Between a shaker's steel front wall and its printed keypad foil lies a clear backing, glued on both faces. It closes the display openings and spaces the foil from the wall.

All places are from the keypad's middle, x to the right, y up:

- foil outline 167 x 56 mm, corners R15, with open windows of 36.5 x 12.5 mm at (0, ±11.5);
- displays seen through wall openings of 39 x 15 mm at (0, ±11.5);
- keys at (-69.5, 0), (35, 0), (59.5, 15.5), (59.5, 0) and (59.5, -15.5), each pressed in 0.25 mm;
- switch stems end 1.0 mm in front of the wall and should just touch the raised keys, whose inside lies 0.5 mm in front of the foil's back.

The foil needs a free span of about 20 mm at each key to bend easily. The front is wiped with water and 70% ethanol. Make 1,000 a year.

The stems end 1.0 mm out and the keys are hollow by 0.5 mm, so the sheet must be 0.5 mm thick with its adhesive: 0.4 mm of PET and 0.05 mm of adhesive on each face. With 0.5 mm of PET the keys would stand 0.1 mm off their stems. Clear PET comes in 0.4 mm, takes adhesive well and stands ethanol.

It has the foil's own outline, so that the foil is backed to its edge, and it stays whole over the displays, which closes the wall there. The adhesive is left out over the displays on both faces, as it would lie bare in the foil's windows and the wall's openings.

At the keys it must not support the foil. The two single keys get 22 mm holes. The three keys on the right are only 15.5 mm apart, so their holes would run together; one upright slot of 51 x 22 mm serves all three. It leaves 2.5 mm strips above, below and toward the next hole, enough to keep the sheet in one piece while it is laid.

Laser cutting makes the outline and openings in one pass without a die.

The model, in build123d:

```python
"""Pane."""

from build123d import *

PAD_W = 167
PAD_H = 56
PAD_R = 15
KEYS = [(-69.5, 0), (35, 0), (59.5, 15.5), (59.5, 0), (59.5, -15.5)]  # power, start, up, select, down
KEY_HOLE, KEY_SLOT = 22, 51  # there the foil is free to bend, down to the wall
PANE_T = 0.5  # with the adhesive on both faces

with BuildPart() as part:
    with BuildSketch():
        RectangleRounded(PAD_W, PAD_H, PAD_R)
        with Locations(KEYS[:2]):
            Circle(KEY_HOLE / 2, mode=Mode.SUBTRACT)
        with Locations(KEYS[3]):
            SlotOverall(KEY_SLOT, KEY_HOLE, rotation=90, mode=Mode.SUBTRACT)
    extrude(amount=PANE_T)

result = part.part
```
